A stainless pressure cooker stands on this part, which encloses a 2.8 mm aluminium heat spreader under the pot and must make the base work on induction hobs with 180 mm zones. Taking the pot's axis and its flat underside as datum, the pot's outer corner has a 23 mm radius that starts 88.2 mm from the axis; the spreader fills the space below. The three must stay joined over their whole faces, and washing-up water must be kept from the aluminium; 300,000 are needed a year.

Induction needs a magnetic skin that also resists water, so I use ferritic stainless 430. At 0.8 mm it is far thicker than the 0.1 mm or so in which the hob's current flows. It is blanked, cupped and trimmed.

The flat face is 179 mm across, to suit the zone. From there the side opens outward at about 47 degrees, so the cup leaves its punch easily and the soft aluminium can spread into it when the three are struck together at 500 °C, which bonds them. The lip then flattens to 20 degrees. That is the slope of the pot's corner 96 mm from the axis, so the lip lies tangent on the pot there and closes the edge of the spreader. It ends at 97 mm radius, just past the line of contact.

CAD program (FreeCAD, mm):

```python
"""Base cap. Z = 0 is the cap's own underside; the pot's flat underside, the brief's datum, is 3.6 mm above it, at POT_Z."""

import FreeCAD as App
import Part
from FreeCAD import Vector
from math import cos, radians, sin, tan

SHEET = 1.2
POT_R = 110 + SHEET
POT_CORNER = 23
CAP_T, SPREADER_T, BASE_R = 0.8, 2.8, 90.5  # the spreader as bonded
BASE_KNEE, BASE_LIP, BASE_SLOPE = 93.5, 97, 20
POT_Z = CAP_T + SPREADER_T


def polar(r, angle):
    return r * cos(radians(angle)), r * sin(radians(angle))


def outline(corners):
    """A face through corners (u, v) or (u, v, fillet radius); the first and last are sharp."""
    points = [Vector(c[0], 0, c[1]) for c in corners]
    edges = []
    start = points[0]
    for i in range(1, len(corners)):
        corner = points[i]
        if len(corners[i]) == 2:
            edges.append(Part.LineSegment(start, corner).toShape())
            start = corner
            continue
        radius = corners[i][2]
        back = (points[i - 1] - corner).normalize()
        ahead = (points[i + 1] - corner).normalize()
        half = back.getAngle(ahead) / 2
        setback = radius / tan(half)
        first, last = corner + back * setback, corner + ahead * setback
        middle = corner + (back + ahead).normalize() * (radius / sin(half) - radius)
        edges.append(Part.LineSegment(start, first).toShape())
        edges.append(Part.Arc(first, middle, last).toShape())
        start = last
    edges.append(Part.LineSegment(start, points[0]).toShape())
    return Part.Face(Part.Wire(edges))


def cap_line(out):
    """The base cap's inner (out 0) or outer face; its lip lies on the pot's corner."""
    du, dv = polar(POT_CORNER + out, BASE_SLOPE - 90)
    touch_r, touch_z = POT_R - POT_CORNER + du, POT_Z + POT_CORNER + dv
    knee, lip = (
        (r, touch_z + (r - touch_r) * tan(radians(BASE_SLOPE))) for r in (BASE_KNEE + 0.55 * out, BASE_LIP)
    )
    return [(0, CAP_T - out), (BASE_R + 0.4 * out, CAP_T - out, 2 + out), (*knee, 2.6 - out), lip]


result = outline(cap_line(0) + cap_line(CAP_T)[::-1]).revolve(Vector(0, 0, 0), Vector(0, 0, 1), 360)
Part.show(result)
```
